Design the fixed body of a small air-driven turning gripper. Datum: underside, on the turning axis; front is −y.

- Two 15 × 21 × 4 bearings sit at heights 13.3 to 17.3 and 33.5 to 37.5.
- Between them turns a 14.6 mm shank, fed at up to 0.7 MPa through 1 mm holes at 22.3 and 29.6, and sealed by 1.5 mm O-rings.
- Below the lower bearing a stop lever sweeps a radius of 15.2. Two M4 bolts meet it from the front at x ±12.4, height 9.8.
- A drive bolts on underneath with M3 screws at (±17.25, ±10.75) and 3 mm dowels at (11.5, 16) and (−11.5, −17). Its round pilot, 31.9 across, rises 1 into the body.
- A switch guide, 15.4 wide and 6.3 thick, slides into the front; 4 mm switches lie behind it.
- The machine needs a 37 mm top boss, 2 high; M4 threads on a 34 square above and 24 apart at each side; two 4.5 through holes 32.6 apart; 3 mm dowels at sides and back; two M5 ports in front.

Width at most 46. We make 1,500 a year.

The guide's T-slot, the switch channels and the outline run the full height, so I extrude 6063, saw it and machine the rest. The section is 41 × 41.5 with 2.4 corners, and the part is anodised.

Turning from both ends gives a 32 mm room for the lever, 0.8 clear of its ear, then two 20.99 seats that grip the 21 mm bearings, and a 15.1 bore between them. Three grooves of 17.3 leave 1.35 over the shank, which squeezes a 1.5 cord by 10 %. Between them lie two ring passages, 2.3 wide, one at each air hole.

The ports must stand outside the T-slot, at x ±11.2. A straight drilling from there misses the 16.5 passages, so it meets a 2 mm cross drilling from the side. The open end of that drilling has a 2.3 mm seat for a pressed 2.381 ball.

CAD program (CadQuery, mm):

```python
"""Main body."""

import cadquery as cq

PITCH = {1.6: 0.35, 2.5: 0.45, 3: 0.5, 4: 0.7, 5: 0.8}
RUN_OUT = 2  # pitches of drilled hole beyond a blind thread
MOUTH = 0.25
REAM_SHORT = 0.5  # a reamer stops so far before the end of its hole
EDGE = 0.3  # edge break and lead-in
BOSS_D, BOSS_H, BOSS_EDGE = 37, 2, 0.5  # 37 h9 locating boss on top
MOUNT_M, MOUNT_DEPTH, MOUNT_PITCH, SIDE_PITCH = 4, 6, 34, 24  # M4 on top and at both sides
THROUGH_D, THROUGH_X, THROUGH_Z, THROUGH_CB, THROUGH_CB_DEPTH = 4.5, 16.3, 17.1, 8, 2.5
DOWEL_D, DOWEL_DEPTH, DOWEL_SLOT_L, DOWEL_SLOT_DEPTH, DOWEL_SLOT_Z = 3, 4, 5.6, 3, 10.5  # 3 H9
PORT_M, PORT_DEPTH = 5, 5  # M5 x 0.8 air ports
BODY_W, FRONT, BACK, BODY_H, BODY_CORNER = 41, -21, 20.5, 35.5, 2.4
BAND_W, BAND_DEPTH = 14.6, 0.5
SLOT_MOUTH, SLOT_W, SLOT_LIP, SLOT_FLOOR = 14, 15.6, 0.9, -13.6
CHANNEL_W, CHANNEL_X, CHANNEL_Y = 4.2, 3.9, -12.9
LEVER_ROOM_D, LEVER_ROOM_H = 32, 12.5
BIG_BEARING, BIG_SEAT_D, LOW_SEAT_Z = (15, 21, 4), 20.99, 17.3  # 6702, pressed into 21 M7 seats
SEAT_RELIEF_D, SEAT_RELIEF = 18.5, 0.2  # clears the inner ring
SWIVEL_BORE = 15.1
SWIVEL_GROOVE_D = 17.3
SWIVEL_GROOVE_W = 2
SWIVEL_RING_Z = (20.1, 26.05, 31.8)
PASSAGE_D, PASSAGE_W, PASSAGE_Z = 16.5, 2.3, {-1: 23.15, 1: 28.9}  # ring passages: left opens, right closes
GRIP_PORT_X, GRIP_PORT_Z = 11.2, {-1: 23.2, 1: 27.8}
AIRWAY_D, AIRWAY_END = 2, 1  # drillings from the ports to the passages
PLUG_SEAT_D = 2.3
PLUG_SEAT_DEPTH = 2
SIDE_THREAD_Z = {-1: 29.2, 1: 23.7}
SIDE_DOWEL_Z = {-1: 31.3, 1: 21.7}
BACK_DOWEL_Z = 29.2
STOP_M = 4
STOP_X = 12.4
STOP_Z = 9.8
UNIT_M = 3
UNIT_X = 17.25
UNIT_Y = 10.75
UNIT_THREAD = 7
UNIT_PIN_HOLES = [(11.5, 16), (-11.5, -17)]
UNIT_PIN_SLIP_D = 3.03
UNIT_PIN_DEPTH = 5.5
EAR_W = 9
SIDES = (-1, 1)
MOUNT_HOLES = [(i * MOUNT_PITCH / 2, j * MOUNT_PITCH / 2) for i in SIDES for j in SIDES]
UNIT_HOLES = [(i * UNIT_X, j * UNIT_Y) for i in SIDES for j in SIDES]
PX, NX, PY, PZ, NZ = (1, 0, 0), (-1, 0, 0), (0, 1, 0), (0, 0, 1), (0, 0, -1)


def places(part, plane, points):
    """The part with points on the plane picked for holes."""
    return part.copyWorkplane(cq.Workplane(plane)).pushPoints(points)


def sunk(part, plane, points, d, depth, lead=MOUTH):
    """Holes with a 90 degree lead-in at the mouth."""
    return places(part, plane, points).cskHole(d, d + 2 * lead, 90, depth)


def tapped(part, plane, points, m, depth):
    """Threads at their major diameter, over the rest of their core holes."""
    part = places(part, plane, points).hole(m - PITCH[m], depth + RUN_OUT * PITCH[m])
    return sunk(part, plane, points, m, depth)


def ring_cut(part, d, z, width):
    return part.cut(cq.Workplane(origin=(0, 0, z - width / 2)).circle(d / 2).extrude(width))


def body_outline():
    """The rectangle with its corners cut and the shallow bands at sides and back."""
    x, band = BODY_W / 2, BAND_W / 2
    right = [
        (x - BODY_CORNER, FRONT), (x, FRONT + BODY_CORNER),
        (x, -band), (x - BAND_DEPTH, -band + BAND_DEPTH), (x - BAND_DEPTH, band - BAND_DEPTH), (x, band),
        (x, BACK - BODY_CORNER), (x - BODY_CORNER, BACK),
        (band, BACK), (band - BAND_DEPTH, BACK - BAND_DEPTH)]
    return right + [(-px, py) for px, py in reversed(right)]


def switch_slot(height):
    """The T-slot of the switch guide, with two switch channels in its floor."""
    mouth_l = SLOT_FLOOR - FRONT + 1
    wide_l = SLOT_FLOOR - FRONT - SLOT_LIP
    mouth = cq.Workplane().center(0, SLOT_FLOOR - mouth_l / 2).rect(SLOT_MOUTH, mouth_l).extrude(height)
    wide = cq.Workplane().center(0, SLOT_FLOOR - wide_l / 2).rect(SLOT_W, wide_l).extrude(height)
    channels = (
        cq.Workplane()
        .pushPoints([(side * CHANNEL_X, CHANNEL_Y - CHANNEL_W / 2) for side in SIDES])
        .slot2D(2 * CHANNEL_W, CHANNEL_W, 90)
        .extrude(height)
    )
    return mouth.union(wide).union(channels)


top = BODY_H + BOSS_H
seat_d, seat_w = BIG_SEAT_D, BIG_BEARING[2]
front = cq.Plane.named("XZ", (0, FRONT, 0))
upper = cq.Plane.named("XY", (0, 0, BODY_H))
under = cq.Plane((0, 0, 0), PX, NZ)  # its y axis points to the front

body = cq.Workplane().polyline(body_outline()).close().extrude(BODY_H)
body = body.faces("<Z or >Z").edges().chamfer(EDGE)
boss = cq.Workplane(upper).circle(BOSS_D / 2).extrude(BOSS_H).faces(">Z").edges().chamfer(BOSS_EDGE)
body = body.union(boss).cut(switch_slot(top))

# lever room, bearing seats and the bore of the air swivel
section = [
    (0, 0), (LEVER_ROOM_D + 2 * EDGE, 0), (LEVER_ROOM_D, EDGE), (LEVER_ROOM_D, LEVER_ROOM_H),
    (seat_d + 2 * EDGE, LEVER_ROOM_H), (seat_d, LEVER_ROOM_H + EDGE), (seat_d, LOW_SEAT_Z),
    (SEAT_RELIEF_D, LOW_SEAT_Z), (SEAT_RELIEF_D, LOW_SEAT_Z + SEAT_RELIEF), (SWIVEL_BORE, LOW_SEAT_Z + SEAT_RELIEF),
    (SWIVEL_BORE, top - seat_w - SEAT_RELIEF - EDGE), (SWIVEL_BORE + 2 * EDGE, top - seat_w - SEAT_RELIEF),
    (SEAT_RELIEF_D, top - seat_w - SEAT_RELIEF), (SEAT_RELIEF_D, top - seat_w),
    (seat_d, top - seat_w), (seat_d, top - EDGE), (seat_d + 2 * EDGE, top), (0, top)]
body = body.cut(
    cq.Workplane("XZ").polyline([(d / 2, z) for d, z in section]).close().revolve(360, (0, 0, 0), (0, 1, 0))
)
for z in SWIVEL_RING_Z:
    body = ring_cut(body, SWIVEL_GROOVE_D, z, SWIVEL_GROOVE_W)

# finger ports, each drilled through to its ring passage
flanks = {side: cq.Plane((side * BODY_W / 2, 0, 0), (0, side, 0), (side, 0, 0)) for side in SIDES}
for side in SIDES:
    body = ring_cut(body, PASSAGE_D, PASSAGE_Z[side], PASSAGE_W)
    body = tapped(body, front, [(side * GRIP_PORT_X, GRIP_PORT_Z[side])], PORT_M, PORT_DEPTH)
    body = places(body, front, [(side * GRIP_PORT_X, PASSAGE_Z[side])]).hole(AIRWAY_D, AIRWAY_END - FRONT)
    body = places(body, flanks[side], [(0, PASSAGE_Z[side])]).cboreHole(
        AIRWAY_D, PLUG_SEAT_D, BAND_DEPTH + PLUG_SEAT_DEPTH, BODY_W / 2
    )

# front: mounting holes and the threads of the adjusting bolts
body = places(body, front, [(side * THROUGH_X, THROUGH_Z) for side in SIDES]).cboreHole(
    THROUGH_D, THROUGH_CB, THROUGH_CB_DEPTH
)
body = sunk(body, front, [(side * STOP_X, STOP_Z) for side in SIDES], STOP_M, -FRONT - EAR_W / 2)

# sides and back: mounting threads, dowel holes and slots
for side in SIDES:
    points = [(j * SIDE_PITCH / 2, SIDE_THREAD_Z[side]) for j in SIDES]
    body = tapped(body, flanks[side], points, MOUNT_M, MOUNT_DEPTH)
for normal, reach, z in ((NX, BODY_W / 2, SIDE_DOWEL_Z[-1]), (PX, BODY_W / 2, SIDE_DOWEL_Z[1]), (PY, BACK, BACK_DOWEL_Z)):
    band = cq.Plane(cq.Vector(normal) * (reach - BAND_DEPTH), PZ, normal)
    body = sunk(body, band, [(z, 0)], DOWEL_D, DOWEL_DEPTH + REAM_SHORT)
    body = body.cut(
        cq.Workplane(band).center(DOWEL_SLOT_Z, 0).slot2D(DOWEL_SLOT_L, DOWEL_D).extrude(-DOWEL_SLOT_DEPTH)
    )
    # the rim of the slot
    low = band.toWorldCoords((DOWEL_SLOT_Z - DOWEL_SLOT_L, -DOWEL_D, -MOUTH))
    high = band.toWorldCoords((DOWEL_SLOT_Z + DOWEL_SLOT_L, DOWEL_D, MOUTH))
    body = body.edges(cq.selectors.BoxSelector(low.toTuple(), high.toTuple())).chamfer(MOUTH)

# ends
body = tapped(body, upper, MOUNT_HOLES, MOUNT_M, MOUNT_DEPTH)
body = tapped(body, under, [(x, -y) for x, y in UNIT_HOLES], UNIT_M, UNIT_THREAD)
body = sunk(
    body, under, [(x, -y) for x, y in UNIT_PIN_HOLES], UNIT_PIN_SLIP_D, UNIT_PIN_DEPTH + REAM_SHORT, EDGE
)

result = body
```
